A drone's landing leg, a 16 mm tube, is held between two frame plates by this bracket. The origin is where the leg's axis leaves the underside of the lower plate, y points outboard, and the leg splays outward by 18.5 degrees on its way down. The lower plate is 2 mm thick and has a 23 mm wide notch, open at its outer edge, through which the bracket is slid in; the upper plate begins 31 mm above it. M3 bolts pass through both plates at x = ±15.5, y = -14 and +10. The leg has a 3.1 mm cross hole along x, 9 mm below the origin along its axis. In a hard landing 125 N pushes up on the skid, 99 mm outboard and 296 mm below. Eight brackets are needed a year.

The landing load tips the bracket with 125 N x 101 mm = 12.6 N m about the middle of its bolts. Over the 24 mm between bolt rows that is 527 N a row, or about 260 N a bolt. Each bolt therefore runs in a full-height post, 7.5 mm in diameter, that keeps the plates from being squeezed together. Flanges 3 mm thick spread the load on both plates, and 2 mm webs join the posts.

The leg's socket is 22 mm outside and 16.3 inside, and fits the notch with half a millimetre a side. It holds the tube over 40.5 mm, 17 of them below the plate, and its closed upper end takes the push along the leg. The cross bolt only keeps the leg from dropping out or turning; it passes through a 25 mm wide boss.

A slanted blind socket between flanges would be awkward to mill, so the bracket is printed in PA12 powder. Its strength in a hard landing is to be tested.

CAD program (CadQuery, mm):

```python
"""Leg bracket. Origin: where the leg's axis leaves the lower plate. It stands between the plates."""

import cadquery as cq

M3_CLEAR = 3.4
SLIP = 0.3  # play in a printed socket or slot
PLATE_GAP = 31
FRAME_T = 2
LEG_D, LEG_SPLAY, LEG_Y = 16, 18.5, 64  # LEG_Y: where the leg's axis leaves the lower plate
LEG_IN = 23.5
LEG_BOLT = 9
BRACKET_X, BRACKET_Y = 15.5, (50, 74)
BRACKET_POST_D, BRACKET_FLANGE, BRACKET_SOCKET_D, BRACKET_SOCKET_L, BRACKET_BOSS_W = 7.5, 3, 22, 17, 25
UP = (True, True, False)
LEG_TILT = ((0, 0, 0), (1, 0, 0), LEG_SPLAY)

posts = [(x, y - LEG_Y) for x in (-BRACKET_X, BRACKET_X) for y in BRACKET_Y]
middle = (0, sum(BRACKET_Y) / 2 - LEG_Y)
span = BRACKET_Y[1] - BRACKET_Y[0]

leg_end = cq.Workplane("XY", origin=(0, 0, -BRACKET_SOCKET_L))
leg_bolt = cq.Workplane("YZ", origin=(0, 0, -LEG_BOLT))
lower_plate = cq.Workplane("XY", origin=(0, 0, FRAME_T))

bracket = (
    leg_end.circle(BRACKET_SOCKET_D / 2)
    .extrude(BRACKET_SOCKET_L + LEG_IN + 8)
    .rotate(*LEG_TILT)
    .cut(cq.Workplane("XY", origin=(0, 0, FRAME_T + PLATE_GAP - 1)).box(100, 100, 20, centered=UP))
)

flange = (
    cq.Workplane("XY")
    .box(2 * BRACKET_X + 8.5, span + 8.5, BRACKET_FLANGE, centered=UP)
    .edges("|Z")
    .fillet(4.25)
)
for z in (FRAME_T, FRAME_T + PLATE_GAP - BRACKET_FLANGE):
    bracket = bracket.union(flange.translate((*middle, z)))

bracket = bracket.union(lower_plate.pushPoints(posts).circle(BRACKET_POST_D / 2).extrude(PLATE_GAP))
bracket = bracket.union(
    lower_plate.pushPoints([(-BRACKET_X, middle[1]), (BRACKET_X, middle[1])]).rect(2, span).extrude(PLATE_GAP)
)

boss = leg_bolt.circle(4).extrude(BRACKET_BOSS_W / 2, both=True)
bolt_hole = leg_bolt.circle(M3_CLEAR / 2).extrude(BRACKET_BOSS_W / 2, both=True)
bracket = bracket.union(boss.rotate(*LEG_TILT)).cut(bolt_hole.rotate(*LEG_TILT))

socket = leg_end.circle((LEG_D + SLIP) / 2).extrude(BRACKET_SOCKET_L + LEG_IN)
lead_in = cq.Workplane(
    obj=cq.Solid.makeCone(LEG_D / 2 + 0.8, LEG_D / 2, 0.8, pnt=cq.Vector(0, 0, -BRACKET_SOCKET_L))
)
bracket = bracket.cut(socket.rotate(*LEG_TILT)).cut(lead_in.rotate(*LEG_TILT))

bracket = bracket.cut(lower_plate.pushPoints(posts).circle(M3_CLEAR / 2).extrude(PLATE_GAP))

result = bracket
```
